The upper and lower skins of a drone's wing meet edge to edge at the leading edge. This piece backs that seam from inside, on the left half of the centre section.

Datum: chord plane z 0, x aft, y measured left from the aircraft's centreline.
- The leading edge is at x -138 out to y 75. From there it sweeps back 0.135 mm per mm.
- The trailing edge is at x 106.5 out to y 75. From there it runs forward 0.02 mm per mm, so the chord is 244 mm at the root and 188 mm at y 437.
- Skins are 1 mm thick, of a 13 % Clark Y section.
- Plywood ribs 3 mm thick stand at y 160 and 310, and their noses must be held there. A third rib, at y 42, is set by other means.
- An end fitting begins at y 438. A mirrored piece begins at the centreline.
- The whole wing carries 217 N in a pull-up, and heats up in the sun.
- 120 a year.

Two 1 mm edges give almost no area for glue. A strip that laps both skins turns the butt joint into two lap joints, each about 10 mm deep behind the leading edge.

Its outside follows the skins' inner faces, less a bond line. The wall is 0.9 mm: the skins carry the load, and the strip only joins them. It runs from y 0.5 to 437, so it meets neither its partner nor the end fitting.

Notches 3.2 mm wide and 3 mm deep receive the two ribs at y 160 and 310. The strip then serves as the gauge that spaces them during bonding.

The section changes along the span and bends at y 75, which rules out a bought profile. I sinter it in PA12. The long piece is drawn turned by 28°, as it lies in the printer.

CAD program (build123d, mm):

```python
"""Centre strip left. It is built for the right half and mirrored, so it lies toward -y, where the brief counts y to the left as positive.
It is drawn as it lies in the printer: turn it by -28 degrees about the z axis to bring it to its place in the wing."""

import math
from functools import cache
from build123d import *

CUT = Mode.SUBTRACT
GLUE = 0.1  # room each side of a rib in its notch
PLY = 3  # ribs
BACKING_WALL = 0.9
SKIN = 0.8  # depth under the outer face at which WING_FOIL gives the section; the skins here are 1 thick
CENTRE_INNER = 1.19  # the skin's 1 and a bond line of 0.19
ROOT_Y = 75
LEAD_X, LEAD_SWEEP = -148, 0.135
TRAIL_X, TRAIL_SWEEP = 108, -0.02
WING_FOIL = [(0, 0, 0), (0.5, 1.3, -1.2), (2, 2.85, -2.25), (5, 4.95, -2.9), (10, 7.05, -3.3), (16, 8.7, -3.35), (22, 9.6, -3.12), (30, 10.15, -2.8), (40, 10.2, -2.4), (50, 9.6, -2),
             (60, 8.5, -1.6), (70, 6.9, -1.2), (80, 4.9, -0.8), (90, 2.6, -0.4), (100, 0, 0)]
TRAIL_LAND = 0.2  # half the room between the skins at the trailing edge
LEAD_LAP, LEAD_NOTCH, LEAD_END = 10, 3, 1  # depth of the leading-edge strips and of their notches for the ribs; room at their ends
LEAD_LIE = 28  # degrees by which the strip lies aslant in the printer
CENTRE_RIBS = (160, 310)
SEAT_Y = 446
SPIGOT = 8


def block(x0, x1, y0, y1, z0, z1, mode=Mode.ADD):
    add(Solid.make_box(abs(x1 - x0), abs(y1 - y0), abs(z1 - z0), Plane((min(x0, x1), min(y0, y1), min(z0, z1)))), mode=mode)


def laid(piece, turn):
    """The piece as it lies in the printer."""
    with BuildPart() as lying:
        add(turn * piece)
    return lying.part


def spline(points):
    return Edge.make_spline([Vector(p) for p in points], parameters=list(range(len(points))))


def closed(*runs):
    """A wire through runs of points: a spline through each, and straight lines between them."""
    edges = []
    for run, after in zip(runs, (*runs[1:], runs[0])):
        edges += [spline(run)] if len(run) > 2 else [Edge.make_line(*run)] if len(run) == 2 else []
        edges += [Edge.make_line(run[-1], after[0])] if (Vector(run[-1]) - Vector(after[0])).length > 1e-6 else []
    return Wire(edges)


def foil(table, lead, trail, depth):
    """Upper and lower side of a section as (x, height) from nose to tail, depth under the outer face."""
    chord, sides = trail - lead - 2 * SKIN, []
    for column, way in ((1, 1), (2, -1)):
        line = [(lead + SKIN + row[0] * chord / 100, row[column] * chord / 100 + way * TRAIL_LAND * (row[0] > 0)) for row in table]
        side = [(lead + depth, 0)]
        for before, (x, h), after in zip(line, line[1:], [*line[2:], line[-1]]):
            slope = math.atan2(after[1] - before[1], after[0] - before[0])
            side.append((x - way * (SKIN - depth) * math.sin(slope), h + way * (SKIN - depth) * math.cos(slope)))
        side[-1] = (trail - depth, side[-1][1]) if depth < SKIN else (side[-1][0], way * max(way * side[-1][1], 0.7 * TRAIL_LAND))
        sides.append(side)
    return sides


def wing_edges(y):
    reach = max(abs(y), ROOT_Y)
    return LEAD_X + LEAD_SWEEP * reach, TRAIL_X + TRAIL_SWEEP * reach


def wing_foil(y, depth=0.0):
    return foil(WING_FOIL, *wing_edges(y), depth)


def foil_wire(sides, y, rise=0.0):
    """A section across y; its lower side may be left off."""
    return closed(*([(x, y, h + rise) for x, h in side[::way]] for side, way in zip(sides, (1, -1))))


@cache
def wing(depth, *stations):
    """The wing's body about its chord plane, depth under the outer face."""
    return Solid.make_loft([foil_wire(wing_foil(y, depth), y) for y in stations], ruled=True)


def nose_of(sides, y):
    """The front part of a section."""
    return foil_wire([side[:7] for side in sides], y)


def leading_strip(body, hollow, lead, stations, ribs):
    """Laps both skins behind their seam at the leading edge, which lies at lead(y). Its notches set the ribs' stations"""
    with BuildPart() as strip:
        add(body)
        add(Solid.make_loft([nose_of(hollow(y), y) for y in stations], ruled=True), mode=CUT)
        with BuildSketch():
            Polygon((300, stations[0]), (300, stations[-1]), *((lead(y) + LEAD_LAP, y) for y in stations[::-1]), align=None)
        extrude(amount=40, both=True, mode=CUT)
        for y in ribs:
            block(lead(y) + LEAD_LAP - LEAD_NOTCH, 300, y - PLY / 2 - GLUE, y + PLY / 2 + GLUE, -20, 40, CUT)
    return strip.part


def wing_strip(depth, stations, ribs):
    return leading_strip(wing(depth, *stations), lambda y: wing_foil(y, depth + BACKING_WALL), lambda y: wing_edges(y)[0], stations, ribs)


def strip_lie(side):
    return Rot(0, 0, -side * LEAD_LIE)


@cache
def make_centre_strip_right():
    return laid(wing_strip(CENTRE_INNER, (LEAD_END / 2, ROOT_Y, SEAT_Y - SPIGOT - LEAD_END), CENTRE_RIBS), strip_lie(1))


piece = make_centre_strip_right()

with BuildPart() as other:
    add(piece)
    mirror(about=Plane.XZ, mode=Mode.REPLACE)

result = other.part
```
